A floating screwdriver is pressed down by two springs, and this piece is their fixed upper seat and the float's end stop. It mounts on a flat vertical face with two M3 threads at x ±7; take the point midway between them as the datum, with y forward. Springs 9.5 mm across press up at x ±21, y 6.5, against a seat at z −5. Posts 6 mm thick slide through on the same axes, and their 9 mm washers come to rest at z 5. After 15 mm of rise, the upper edge of a plate lying from y 13 to 25 must be stopped at z −5. Together springs and stop push up with 125 N. A 2.5 mm sensor lead runs down the mounting face at x 0. The yearly number is 300.

Seat and washer faces fix the height at 10 mm, and the posts fix the reach sideways, so a plain block milled from 6061-T6 bar does the job. It is 53 mm wide and 21 deep. That depth puts 8 mm of its underside over the rising plate, which makes a broad metal stop without another piece.

The post holes are 6.5 mm. The float has its own guide, so the posts must not guide it a second time and bind; 0.5 mm of play still leaves the 9 mm washers a good seat.

The push tries to tip the block about its upper rear edge. At worst that is 125 × 21/5 = 525 N, or about 260 N on each M3 screw, which is light. The screw heads are sunk 6 mm into the front. A notch 5 × 5 mm in the middle of the back passes the lead between the screws.

CAD program (OpenSCAD, mm):

```openscad
// Spring bridge. The springs' upper seat; the posts' washers rest on it.
// Here y runs backward and z rises from the underside; the brief's datum lies at (0, 13, 5).

$fn = 96;
eps = 0.01;

CLEARANCE = 3.4;  // M3
COUNTERBORE = 6.1;  // M3
LUG_H = 10;
POST_AT = [21, 6.5];
GUIDE_POST_D = 6;
BRIDGE_FRONT = -8;
BRIDGE_BACK = 13;
BRIDGE_W = 53;
LEAD_W = 5;
LEAD_DEPTH = 5;
SCREW_X = 7;
SINK = 6;

// Runs backward from the front face.
module counterbored(depth, sink) {
    rotate([-90, 0, 0]) {
        translate([0, 0, -eps])
            cylinder(d = CLEARANCE, h = depth + 2 * eps);
        translate([0, 0, -eps])
            cylinder(d = COUNTERBORE, h = sink + eps);
    }
}

difference() {
    translate([-BRIDGE_W / 2, BRIDGE_FRONT, 0])
        cube([BRIDGE_W, BRIDGE_BACK - BRIDGE_FRONT, LUG_H]);

    // for the height sensor's lead
    translate([-LEAD_W / 2, BRIDGE_BACK - LEAD_DEPTH, -eps])
        cube([LEAD_W, LEAD_DEPTH + eps, LUG_H + 2 * eps]);

    for (side = [-1, 1]) {
        translate([side * SCREW_X, BRIDGE_FRONT, LUG_H / 2])
            counterbored(BRIDGE_BACK - BRIDGE_FRONT, SINK);

        translate([side * POST_AT[0], POST_AT[1], -eps])
            cylinder(d = GUIDE_POST_D + 0.5, h = LUG_H + 2 * eps);
    }
}
```
